In a spring-closed welding electrode holder, this part presses rods of 2.5 to 4 mm into V grooves 1.9 mm deep in a fixed jaw, and forms the core of the hand lever that is moulded round it. Take x from the nose and y up from the fixed jaw's face: the part turns on a 5.9 mm pin at x 72, y 6, between ears 6.4 mm apart, and must stop after 10° on the flat face at y 0, which is free from x 79 to 88. A spring with a 7.2 mm inside diameter pushes up at x 96.5, y 39.5 with 230 to 390 N, the hand pushes down with up to 300 N at x 162, and the lever's arm, 18 mm wide, ends at x 169, y 60 to 69; yearly need 100,000.

The hinge and the stop take over a kilonewton in a hard squeeze, so they must be metal. Brass, gravity die cast with its teeth and copper-plated, gives the whole shape in one piece; only the hub's sides and the holes are cut.

A rod lying lengthwise would meet a flat face at its rear edge, because the jaw tilts as it opens. The face therefore has a crest at x 18 and falls away behind it at 3.5°, more than the 3.2° that a 4 mm rod causes there. It also slopes to both sides, so that a cross rod is pressed at mid-groove.

The hub is 6 mm wide, leaving 0.2 mm a side between the ears. Behind it, a heel from x 80 to 87 slopes at 10°, so it lands flat. The tang is 4.5 mm thick and runs to x 138 inside the arm. Three 3 mm holes let the plastic key through it, and a small pip centres the spring.

CAD program (CadQuery, mm):

```python
"""Moving jaw."""

from math import cos, hypot, radians, tan
import cadquery as cq

CAST_DRAFT = 3
CAST_R = 1.5
PIVOT = (72, 6)
PIVOT_D = 6
HUB_R, HUB_W, HUB_STOCK = 5.2, 6, 0.8
OPENING, HEEL_X = 10, (80, 87)  # degrees, until the moving jaw's heel lands on the body
GROOVE_DEPTH = 1.9
SPRING_X = 96.5
BITE_X, BITE_CREST, BITE_SLOPE, BITE_HALF, BITE_BACK = (10.5, 48), 18, 3.5, 6, (6.3, 8.2)
TOOTH_FIRST, TOOTH_PITCH, TOOTH_COUNT, TOOTH_DEPTH = 14.2, 2.5, 13, 0.6
TANG_T, TANG_FOOT = 4.5, [(14, 3.5, 1.5), (77, 3.5, 3)]  # the heel lies between the foot and the rest
TANG = [(HEEL_X[1], 7, 3), (78.8, 22, 9), (81, 38.3, 9), (138, 52.3, 2), (137, 57.5, 2), (71.5, 44.7, 20), (67, 15, 6), (14, 12.5, 3)]
PIP_Y, PIP_W, PIP_T = (36, 45), (4.4, 6), 4  # centres the spring, and the mould holds the tang by it
KEY_D, KEY_HOLES = 3, [(20, 9.4), (74.5, 28), (122, 51.4)]  # the phenolic keys through these


def slope(degrees):
    return tan(radians(degrees))


def outline(corners):
    points = [cq.Vector(x, y, 0) for x, y, _ in corners]
    face = cq.Face.makeFromWires(cq.Wire.makePolygon(points, close=True))
    for x, y, radius in corners:
        if radius:
            corner = min(face.Vertices(), key=lambda v: hypot(v.X - x, v.Y - y))
            face = face.fillet2D(radius, [corner])
    return cq.Workplane("XY").add(face.outerWire()).toPending()


def bite_face(x):
    """The ridge of the moving jaw's face; ahead of the crest it lies on the edges of the long groove."""
    return max(x - BITE_CREST, 0) * slope(BITE_SLOPE) - GROOVE_DEPTH * slope(CAST_DRAFT)


def heel_face(x):
    """The heel's underside, which lies flat on the body when the jaws are open."""
    return PIVOT[1] - PIVOT[1] / cos(radians(OPENING)) + (x - PIVOT[0]) * slope(OPENING)


def at_bite_root(edge):
    """Whether the edge is one where the tang runs into the back and the end of the bite."""
    box = edge.BoundingBox()
    return (
        edge.Center().z > 0.01
        and box.zmax < TANG_T / 2 + 0.5
        and box.xmax < BITE_X[1] + 0.5
        and box.ymax < BITE_BACK[1] + 0.5
    )


def jaw_casting():
    """The moving jaw as cast, with stock on both sides of the hub."""
    notches = [(TOOTH_FIRST + i * TOOTH_PITCH + side * TOOTH_DEPTH, 0 if side else TOOTH_DEPTH) for i in range(TOOTH_COUNT) for side in (-1, 0, 1)]
    face = [(x, bite_face(x) + depth, 1 if x in BITE_X else 0) for x, depth in sorted([*notches, *[(x, 0) for x in (*BITE_X, BITE_CREST)]])]
    heel = [(x, heel_face(x), 1) for x in HEEL_X]

    tang = outline(TANG_FOOT + heel + TANG).extrude(TANG_T / 2, taper=CAST_DRAFT)
    tang = tang.faces(">Z").edges().fillet(0.8)
    pip = outline(
        [(SPRING_X + side * PIP_W[i] / 2, PIP_Y[i], 1) for side, i in ((-1, 1), (-1, 0), (1, 0), (1, 1))]
    ).extrude(PIP_T / 2, taper=CAST_DRAFT)
    bite = outline(
        [*face, (BITE_X[1], BITE_BACK[1], CAST_R), (BITE_X[0], BITE_BACK[0], CAST_R)]
    ).extrude(BITE_HALF, taper=CAST_DRAFT)
    hub = (
        cq.Workplane("XY")
        .moveTo(*PIVOT)
        .circle(HUB_R)
        .extrude(HUB_W / 2 + HUB_STOCK, taper=CAST_DRAFT)
    )

    half = tang.union(pip).union(bite).edges().filter(at_bite_root).fillet(1.5)
    return half.union(hub).mirror("XY", union=True)


def make_moving_jaw():
    part = jaw_casting()
    for side in (1, -1):
        part = part.cut(
            cq.Workplane("XY")
            .box(3 * HUB_R, 3 * HUB_R, 2)
            .translate((*PIVOT, side * (HUB_W / 2 + 1)))
        )
    return (
        part.copyWorkplane(cq.Workplane("XY", origin=(0, 0, BITE_HALF + 1)))
        .pushPoints([PIVOT])
        .hole(PIVOT_D)
        .copyWorkplane(cq.Workplane("XY", origin=(0, 0, BITE_HALF + 1)))
        .pushPoints(KEY_HOLES)
        .hole(KEY_D)
    )


result = make_moving_jaw()
```
